Wanted: the tank in which the station mixes 190 L of spray liquid. Datum: centre of its floor, y lengthwise. Room: 260 wide between the hoses that hang beside it, 1,100 long, 1,000 high.

It stands on two rails, x = 60 to 120 each side. Openings:

- Floor: 12 mm for hold-down bosses at (±40, ±420). Pump: 33 mm at the centre, 12 mm at (41, −7), (−27, −32), (−14, 39). Valves: 32 mm at (22.5, 190) and (0, 490).
- Sides, z = 350: 16 mm at y = ±150 and ±450.
- Roof: 16 mm for hoses at x = ±62, y = −433, −133, 167, 467; 50 mm for the water pipe at (0, −420); 89 mm hand hole at (0, 300). Hoses and pipe end 879 and 891 mm above the floor, and must end inside.

Farm chemicals, outdoors, 1,000 a year.

A large hollow body for farm chemicals at 1,000 a year suits rotomoulded HDPE: the mould is cheap and there is no seam. The openings are cut afterwards in a jig.

The tank measures 242 × 1,086 × 928 mm with a 6 mm wall, counting the panels that stand 3 mm out of its ends. 190 L stands about 840 mm deep, which leaves some 75 mm of air, and hoses and pipe end inside under the roof.

The room sets the body's length, 1,080 mm without the panels. A rotomoulded length varies by about 1%, or 11 mm, so a tank may come out 1,097 mm long, which still fits the 1,100. A body of 1,090 mm would leave only 4 mm, and a tank might come out 7 mm too long. In the shorter body 190 L stands 8 mm higher, still below the hoses' ends.

The long flat sides are the problem. At 840 mm depth the floor sees 8 kPa, and a plain 6 mm sheet over a metre long would bulge. Three upright flutes on each side, 36 mm deep, stiffen the walls. They face each other, so their roots are only 170 mm apart.

Pairs of 25 mm holes in the roots take nine welded-in tubes as ties, at 170, 380 and 620 mm above the floor. They are closer together low down, where the pressure is higher. The flutes sit at y = −300, 0 and 300, clear of the side openings.

The model, in CadQuery:

```python
"""Mixing tank. It takes 190 L with air above. Its sides lean on the flutes, and the flutes are tied across the tank."""

import math
import cadquery as cq

TUBE = 60
RACK_TOP = 255
MIXER, MIXER_R, MIXER_WALL = (242, 1080, 928), 22, 6  # the length leaves room for the 1% by which mouldings vary
MIXER_Z = RACK_TOP + TUBE
MIXER_FLUTES, FLUTE, MIXER_BAND = (-300, 0, 300), (52, 26, 36), (785, 70, 4)
MIXER_PANEL, TIE_D, TIE_ROWS = (90, 730, 60, 3), 25, (170, 380, 620)  # the panel: from, to, half width
HAND_HOLE, MIXER_HAND_Y, VALVE_SOCKET_D = 89, 300, 32
ROWS_Y = (-450, -150, 150, 450)
DOSER_PORT = 17
HOSE_D = 14
FEED_X = 62
RINSE_Z = 665
RINSE_D = 16
WATER_Y = -420
WATER_PIPE_D = 48
DRAIN_Y = 490
DIVERTER_Y = 190
MIXER_PLATE_Y = 420
MIXER_BOSS_X = 40
BOSS_D = 12
PUMP_WHEEL, PUMP_BORE = 60, 21  # 60 L/min against 5 m at 4000 rpm
PUMP_EARS = (100, 220, 340)
SIDES = (-1, 1)
HOLE_DEPTH = MIXER_WALL + 2


def sin(angle):
    return math.sin(math.radians(angle))


def cos(angle):
    return math.cos(math.radians(angle))


def corners(x, y):
    return [(-x, -y), (x, -y), (x, y), (-x, y)]


def mixer_shape(wall):
    """The tank's outside, moved inward by wall."""
    x, y, (mouth, root, deep) = MIXER[0] / 2 - wall, MIXER[1] / 2 - wall, FLUTE
    widen = wall * math.tan(math.atan2(deep, mouth - root) / 2)
    mouth, root = mouth + widen, root + widen
    side = [(x, -y)]
    for at in MIXER_FLUTES:
        side += [(x, at - mouth), (x - deep, at - root), (x - deep, at + root), (x, at + mouth)]
    side += [(x, y)]
    plan = side + [(-u, -v) for u, v in side]

    body = cq.Workplane("XY", origin=(0, 0, wall)).polyline(plan).close().extrude(MIXER[2] - 2 * wall)
    body = body.edges("|Z").filter(lambda e: abs(e.Center().x) < x - deep / 2).fillet(25 + wall)
    body = body.edges("|Z").filter(lambda e: abs(e.Center().x) > x - deep / 2).fillet(30 - wall)
    body = body.faces("<Z or >Z").edges().fillet(MIXER_R - wall)

    z, r, sunk = MIXER_BAND
    r += wall
    band = (
        cq.Workplane("YZ")
        .pushPoints([(s * (y + r - sunk), z) for s in SIDES])
        .circle(r)
        .extrude(MIXER[0], both=True)
    )
    body = body.cut(band)

    low, high, half, rise = MIXER_PANEL
    run = 4 * rise
    foot = cq.Sketch().rect(2 * half, high - low).vertices().fillet(30)
    top = cq.Sketch().rect(2 * (half - run), high - low - 2 * run).vertices().fillet(30 - run)
    for s in SIDES:
        end = cq.Plane(origin=(0, s * y, (low + high) / 2), xDir=(1, 0, 0), normal=(0, s, 0))
        panel = (
            cq.Workplane(end)
            .placeSketch(foot, top.moved(cq.Location(cq.Vector(0, 0, rise))))
            .loft(ruled=True)
        )
        body = body.union(panel)
    return body


FEEDS = [(s * FEED_X, y + DOSER_PORT) for s in SIDES for y in ROWS_Y]
MIXER_BOSSES = corners(MIXER_BOSS_X, MIXER_PLATE_Y)
PUMP_OUTLET_X = PUMP_WHEEL / 2 + 4 - PUMP_BORE / 2 - 1
MIXER_VALVES = [(0, -DRAIN_Y), (PUMP_OUTLET_X, -DIVERTER_Y)]
EAR_R = PUMP_WHEEL / 2 + 12
PUMP_SEATS = [(EAR_R * sin(a), -EAR_R * cos(a)) for a in PUMP_EARS]
TIES = [(y, z) for y in MIXER_FLUTES for z in TIE_ROWS]
RINSE_SEATS = [(y, RINSE_Z - MIXER_Z) for y in ROWS_Y]

tank = mixer_shape(0).cut(mixer_shape(MIXER_WALL))

# the floor, seen from below
floor = cq.Plane(origin=(0, 0, 0), xDir=(1, 0, 0), normal=(0, 0, -1))
tank = (
    tank.copyWorkplane(cq.Workplane(floor))
    .pushPoints(PUMP_SEATS + MIXER_BOSSES)
    .hole(BOSS_D, HOLE_DEPTH)
    .copyWorkplane(cq.Workplane(floor))
    .pushPoints([(0, 0)])
    .hole(PUMP_BORE + 12, HOLE_DEPTH)
    .copyWorkplane(cq.Workplane(floor))
    .pushPoints(MIXER_VALVES)
    .hole(VALVE_SOCKET_D, HOLE_DEPTH)
)

# the roof
roof = cq.Plane(origin=(0, 0, MIXER[2]), xDir=(1, 0, 0), normal=(0, 0, 1))
tank = (
    tank.copyWorkplane(cq.Workplane(roof))
    .pushPoints(FEEDS)
    .hole(HOSE_D + 2, HOLE_DEPTH)
    .copyWorkplane(cq.Workplane(roof))
    .pushPoints([(0, WATER_Y)])
    .hole(WATER_PIPE_D + 2, HOLE_DEPTH)
    .copyWorkplane(cq.Workplane(roof))
    .pushPoints([(0, MIXER_HAND_Y)])
    .hole(HAND_HOLE, HOLE_DEPTH)
)

# ties and rinse nozzles, through both sides
ties = cq.Workplane("YZ").pushPoints(TIES).circle(TIE_D / 2).extrude(MIXER[0], both=True)
rinse = cq.Workplane("YZ").pushPoints(RINSE_SEATS).circle(RINSE_D / 2).extrude(MIXER[0], both=True)

result = tank.cut(ties).cut(rinse)
```
